- Seat for a 45 kg battery pack on top of a multirotor's frame beam. Firm landings double the weight.
- Datum: middle of the pack, on the beam's top face. The beam is 100 mm wide and runs along x.
- Four brackets, level with the beam's top, reach out to y = ±230 mm. They lie between x = 183 and 252 on either side.
- Pack: 505 x 400 mm, with M8 threads at (±217.5, ±170), screwed from below through the brackets.
- Two 12 mm pegs under the pack, at (120, 188) and (-120, -188), must find their place as it is lowered by its handles.
- A vent pipe's stay takes one M6 bolt at (217.5, -217).
- Outdoors. 4 a year.

The beam carries the middle of the pack and the brackets carry its ends, so the shelf only bridges between them and gives the pack its place. A flat 3 mm plate of 5052, laser-cut and painted, is enough.

It measures 510 x 460 mm: a little longer than the pack, and out to the ends of the brackets. Four 9 mm holes let the pack's screws clamp pack, shelf and brackets in one go. Two 12.5 mm holes take the pegs with 0.5 mm of play, so a heavy pack drops in and its threads line up. One 6.6 mm hole is for the vent pipe's stay.

Between the brackets, on each side of the beam, the plate bears on nothing. There I cut a window of 335 x 110 mm with 25 mm corners. The two save about 0.6 kg and leave 1.3 kg.

The model, in CadQuery:

```python
"""Battery shelf."""

import cadquery as cq

HALF = 900
TUBE = 100
RAIL = 90
RAIL_X = 525
PANEL_T = 10
FILL_BLOCK = (39, 66, 56)
VENT_MOUTH = (1150, 1500)  # the vent pipe's mouth: how far behind the craft's middle, and how high above the ground
SHELF_STAY = 33
BRACKET_REACH = (180, 100)
BATTERY, BATTERY_X, BATTERY_PITCH, SHELF_T = (505, 400, 150), 382, (435, 340), 3
PEG_D, PEGS = 12, [(120, 188), (-120, -188)]  # they find the pack's place on its shelf
X_PANEL = -RAIL_X - RAIL / 2 - PANEL_T
X_VENT = X_PANEL - FILL_BLOCK[0] / 2
CLEAR = {3: 3.4, 4: 4.5, 5: 5.5, 6: 6.6, 8: 9, 10: 11, 12: 13.5, 16: 17.5}

STAY_BOLT_Y = VENT_MOUTH[0] - SHELF_STAY - HALF

windows = (
    cq.Workplane("XY")
    .rarray(1, TUBE + 140, 1, 2)
    .rect(BATTERY[0] - 170, 110)
    .extrude(SHELF_T)
    .edges("|Z")
    .fillet(25)
)

shelf = (
    cq.Workplane("XY")
    .rect(BATTERY[0] + 5, TUBE + 2 * BRACKET_REACH[0])
    .extrude(SHELF_T)
    .edges("|Z")
    .fillet(10)
    .cut(windows)
    .faces(">Z")
    .workplane(origin=(0, 0, SHELF_T))
    .rarray(*BATTERY_PITCH, 2, 2)
    .hole(CLEAR[8])
    .pushPoints(PEGS)
    .hole(PEG_D + 0.5)
    .pushPoints([(-X_VENT - BATTERY_X, -STAY_BOLT_Y)])
    .hole(CLEAR[6])
)

result = shelf
```
